- The tub of a drone's cargo box for medical samples. It hangs from its lid in flight and stands on a table after landing.
- Datum: middle of the underside.
- Contents: a foam liner 5 mm thick, with its top at 204 mm, round a carrier of 290 × 220 × 170 mm.
- Lid: skirt 342.8 × 270.8 mm inside and 1.6 mm thick. A gasket meets the tub's rim at 226 mm. In the middle of each long side the skirt has a window 62 mm long, whose lower edge must catch the tub at 220 mm. Four ribs across the lid, 22 and 32 mm to either side of its middle, reach down into the tub to 220.6 mm and end 0.6 mm short of its long walls, to back the rim.
- Load: 60 N in all, hung from the two windows. The lid is snapped on and off by hand daily.
- Wiped with disinfectant; make it light. 500 a year.

Polypropylene resists disinfectants, bends without cracking and is light, so it suits a tub that is snapped open every day. Moulded 1.6 mm thick, the tub weighs about 0.5 kg.

The rim measures 341.6 × 269.6 mm, which leaves 0.6 mm to the lid's skirt on each side. The walls taper by 0.6° toward the floor, so the tub leaves its mould, and the floor's outer edge is rounded to 4 mm.

Each long side has a ledge 60 mm long that stands out 2.6 mm. Its upper face is a ramp, which spreads the skirt as the lid goes down. Its underside is flat, at 220 mm, and the window's edge catches there over the full 1.6 mm of the skirt. Half of 60 N on 60 × 1.6 mm is 0.3 MPa, so the ledges need no metal. If the thin wall bows inward, the lid's ribs stop it after 0.6 mm, with 1.4 mm of the skirt still caught, at 0.36 MPa. The mould parts under the ledges.

The model, in build123d:

```python
"""Box."""

from math import radians, sin, tan
from build123d import *

DRAFT = 1
BOX_L = 346
BOX_W = 274
BOX_H = 234
BOX_WALL = 1.6
SNAP_L = 60
SNAP_REACH = 2.6


def slope(length, angle=DRAFT):
    return length * tan(radians(angle))


def grid(pitch, about=(0, 0)):
    return [(about[0] + a * pitch[0] / 2, about[1] + b * pitch[1] / 2) for a, b in ((-1, -1), (1, -1), (1, 1), (-1, 1))]


def counterclockwise(points):
    area = sum(p[0] * q[1] - q[0] * p[1] for p, q in zip(points, points[1:] + points[:1]))
    return points if area > 0 else points[::-1]


def corners(points):
    """Each corner of an outline, with the ways to its neighbours and its radius."""
    points = counterclockwise(list(points))
    spots = [Vector(p[0], p[1]) for p in points]
    for k, p in enumerate(spots):
        yield p, (spots[k - 1] - p).normalized(), (spots[(k + 1) % len(spots)] - p).normalized(), (*points[k], 0)[2]


def inset(points, by, radii=None):
    """The outline moved inward; its corner radii follow, or shrink by radii."""
    moved = []
    for p, back, ahead, r in corners(points):
        a, b = Vector(back.Y, -back.X), Vector(-ahead.Y, ahead.X)
        q = p + (a + b) * (by / (1 + a.dot(b)))
        less = (by if radii is None else radii) * (1 if ahead.cross(back).Z > 0 else -1)
        moved.append((q.X, q.Y, max(r - less, 0.4) if r else 0))
    return moved


def outline(points, plane=Plane.XY):
    """A face from corners (x, y) or (x, y, radius)."""
    bends, edges = [], []
    for p, back, ahead, r in corners(points):
        half = radians(back.get_angle(ahead)) / 2
        bends.append((p + back * (r / tan(half)), p + (back + ahead).normalized() * (r / sin(half) - r), p + ahead * (r / tan(half))) if r else (p,))
    for bend, following in zip(bends, bends[1:] + bends[:1]):
        if len(bend) > 1:
            edges.append(Edge.make_three_point_arc(*bend))
        if (following[0] - bend[-1]).length > 1e-5:
            edges.append(Edge.make_line(bend[-1], following[0]))
    return plane * Face(Wire(edges))


def oblong(w, h, r, about=(0, 0)):
    return [(x, y, r) for x, y in grid((w, h), about)]


def prism(points, plane, height, draft=0):
    """The outline raised from its plane, narrowing by the draft angle."""
    if not draft:
        return Solid.extrude(outline(points, plane), plane.z_dir * height)
    ends = outline(inset(points, 0), plane), outline(inset(points, slope(abs(height), draft)), plane.offset(height))
    return Solid.make_loft([face.outer_wire() for face in ends], ruled=True)


def level(z):
    return Plane.XY.offset(z)


def across(x):
    return Plane.YZ.offset(x)


SIDES = (1, -1)
TUB_IN = BOX_WALL + 0.6
TUB_RIM = oblong(BOX_L - 2 * TUB_IN, BOX_W - 2 * TUB_IN, 8)
TUB_H, LEDGE_H = BOX_H - 8, 6


def tub_body(depth, top=TUB_H):
    with BuildPart() as body:
        extrude(outline(inset(TUB_RIM, depth + slope(TUB_H - top, 0.6), min(depth, 3)), level(top)), depth - top, taper=0.6)
        fillet(body.faces().sort_by(Axis.Z)[0].edges(), max(4 - depth, 2.4))
    return body.part


side = BOX_W / 2 - TUB_IN
ledge = [(-0.6, 0), (0, 0), (SNAP_REACH, 0.8 - LEDGE_H), (SNAP_REACH, -LEDGE_H), (-0.6, -LEDGE_H)]
with BuildPart() as box:
    add(tub_body(0))
    for s in SIDES:  # ledges for the windows in the lid's skirt
        add(prism([(s * (side + y), TUB_H + z) for y, z in ledge], across(-SNAP_L / 2), SNAP_L))
    add(tub_body(BOX_WALL), mode=Mode.SUBTRACT)

result = box.part
```
